A sprung catch holds the cover of a switch box shut. It hangs inside the front wall on two equal studs: one is its pivot, the other stops its swing. Design the stud.

- Wall: painted steel, 1.5 mm thick, with a 5.15 mm hole for each stud. Access from both sides during assembly.
- Catch: a flat steel plate, 2.5 mm thick. Its near face must run 5.5 mm from the wall's inner face, to line up with its slot in the cover.
- The catch has an 8.25 mm pivot hole and a curved slot of the same width. It swings 14 degrees and must turn freely, yet never come off.
- The catch is fitted after the studs and must be removable.
- Inside, 17 mm from the wall is free.
- A 150 N outward pull at the handle puts up to 185 N on the pivot, square to its axis.
- Indoors, dry; 3,000 a year.

A turned stud can be wall fastener, spacer and pivot in one piece. It is made of soft C10C, because its tail has to be riveted over cold, and zinc plated.

The 5 mm tail goes through the wall and is spread to 7.5 mm outside, too wide for the 5.15 mm hole. Inside, a collar 12 mm in diameter rests on the wall; its length of 5.5 mm sets the catch's distance.

The journal is 8 mm, which leaves 0.25 mm of play in the catch's hole and slot. Behind the 2.5 mm plate and 0.2 mm of end play comes a groove, 6 mm in diameter and 0.75 mm wide. An E-clip in it keeps the catch on and can be pulled off again. The end is chamfered 0.3 mm, and the stud stands 10.4 mm into the box.

The load acts 6.75 mm from the wall. Even if the tail took all the bending, the stress would be 185 x 6.75 / (π x 5³ / 32) = 102 MPa, which soft steel carries.

The model, in CadQuery:

```python
"""Catch stud."""

import cadquery as cq

SHEET = 1.5
PLATE = 2.5
STUD_D = 8
COLLAR_D = 12
STUD_TAIL = 5
UPSET, UPSET_H, STUD_TIP, STUD_CHAMFER, END_PLAY = 1.5, 2, 1.5, 0.3, 0.2
GROOVE_D, GROOVE_W, ECLIP_T = 6, 0.75, 0.7  # DIN 6799
CATCH_COLLAR = 5.5
tail = STUD_TAIL
grip = SHEET
collar = CATCH_COLLAR
journal = PLATE

groove = collar + journal + END_PLAY
pin = (
    cq.Workplane("XY")
    .circle(STUD_D / 2)
    .extrude(groove + ECLIP_T + STUD_TIP)
    .faces(">Z")
    .edges()
    .chamfer(STUD_CHAMFER)
)
pin = pin.union(cq.Workplane("XY").circle(COLLAR_D / 2).extrude(collar))
pin = pin.cut(
    cq.Workplane("XY")
    .workplane(offset=groove)
    .circle(STUD_D)
    .circle(GROOVE_D / 2)
    .extrude(GROOVE_W)
)
pin = pin.union(cq.Workplane("XY").circle(tail / 2).extrude(-grip))
pin = pin.union(
    cq.Workplane("XY")
    .workplane(offset=-grip)
    .circle(UPSET * tail / 2)
    .extrude(-UPSET_H)
)

result = pin
```
